Two arches run front to back over a benchtop machine, one at each side, and carry its covers. This part is the arch's outer skin: up the front, over the top and down the back. Datum: the deck's top and the machine's middle.

- Side plate, to be joined to it: 1.5 mm steel, 677 mm long, 298.5 mm high, upper corners of radius 63.5, and 36.5 mm deep along the top. Its outer face is 340 mm from the machine's centreline.
- Posts: 250 to 290 mm from the centreline, outer faces 338.5 mm in front and behind. M4 threads at heights 25 and 83 mm, 257.5 and 282.5 mm from the centreline, and one at height 7 mm, 270 mm out.
- The hood between the arches ends 248 mm from the centreline, and the fixed top cover behind it 249 mm.
- Ledge on which the covers lie, to be welded under the band: 3 mm steel, 26 mm wide, from 235 to 261 mm from the centreline.
- Backing, to be welded behind the side plate: 3 mm steel, 50 mm deep along the top.
- Someone may lean on the top with 100 N.
- Visible, wiped with solvent, carried in vans. 800 a year.

The skin has to wrap the side plate's edge, so its inside follows that outline: 63.5 mm inside the corners, 65 mm outside. It is one strip of 1.5 mm DC01, laser-cut flat and rolled at the two corners. There is no seam on the visible face, and it is welded to the side plate before powder coating.

The band is 90 mm wide, from 250 to 340 mm out. That covers the posts and leaves 2 mm to the hood and 1 mm to the top cover.

A flat strip this thin would sag over 680 mm, so the side plate does the carrying. For 100 N in the middle the moment is 100 × 680 / 4 = 17,000 N mm. The plate's 36.5 mm depth has a section modulus of 333 mm³, which gives 51 MPa. The band keeps it from buckling sideways.

That is for a load over the plate. On the band's inner edge, 90 mm away, 100 N also twists the arch with 9,000 N mm, half of it toward each end. Band and plate alone have a torsion constant of 142 mm⁴, and the twist would let that edge down 12 mm. The ledge and the backing raise the constant to 826 mm⁴, which leaves about 2 mm, so the arch needs both.

Five 4.5 mm holes in each leg match the posts' threads. The whole arch therefore unscrews with ordinary tools.

CAD program (FreeCAD, mm):

```python
"""Arch band. The origin is at the height of the deck's top and in the middle of the band's width, 295 mm out from the machine's centreline; +x looks outward, +y to the rear on the right arch and to the front on the left."""

import math

import FreeCAD as App
import Part
from FreeCAD import Vector

SIDES = (-1, 1)
CLEAR = {2: 2.4, 3: 3.4, 4: 4.5, 5: 5.5, 6: 6.6}  # clearance holes
HALF_W, HALF_D, TOP_Z = 340, 340, 465
SHEET = 1.5
DECK_Z = 165
ARCH_W = 90
ARCH_R = 65
ARCH_X = HALF_W - ARCH_W / 2
ARCH_H = TOP_Z - DECK_Z
LEG_SCREWS = [(s * 12.5, z) for s in SIDES for z in (25, 83)] + [(0, 7)]  # on the post, above the deck
POST_X = 270


def over_the_top(inset):
    """Edges that follow the body's side view, from the rear over the top to the front."""
    x = -ARCH_W / 2
    y, z, r = HALF_D - inset, ARCH_H - inset, ARCH_R - inset
    m = r * (1 - math.sqrt(0.5))
    rear = [Vector(x, y, 0), Vector(x, y, z - r), Vector(x, y - m, z - m), Vector(x, y - r, z)]
    front = [Vector(x, -p.y, p.z) for p in rear]
    return [
        Part.LineSegment(rear[0], rear[1]).toShape(),
        Part.Arc(rear[1], rear[2], rear[3]).toShape(),
        Part.LineSegment(rear[3], front[3]).toShape(),
        Part.Arc(front[3], front[2], front[1]).toShape(),
        Part.LineSegment(front[1], front[0]).toShape(),
    ]


front_end, rear_end = [
    Part.LineSegment(Vector(-ARCH_W / 2, s * HALF_D, 0), Vector(-ARCH_W / 2, s * (HALF_D - SHEET), 0)).toShape()
    for s in SIDES
]
section = Part.Wire(over_the_top(0) + [front_end] + over_the_top(SHEET)[::-1] + [rear_end])
band = Part.Face(section).extrude(Vector(ARCH_W, 0, 0))

holes = [
    Part.makeCylinder(CLEAR[4] / 2, SHEET, Vector(x + POST_X - ARCH_X, s * HALF_D, z), Vector(0, -s, 0))
    for s in SIDES
    for x, z in LEG_SCREWS
]

result = band.cut(holes)
Part.show(result)
```
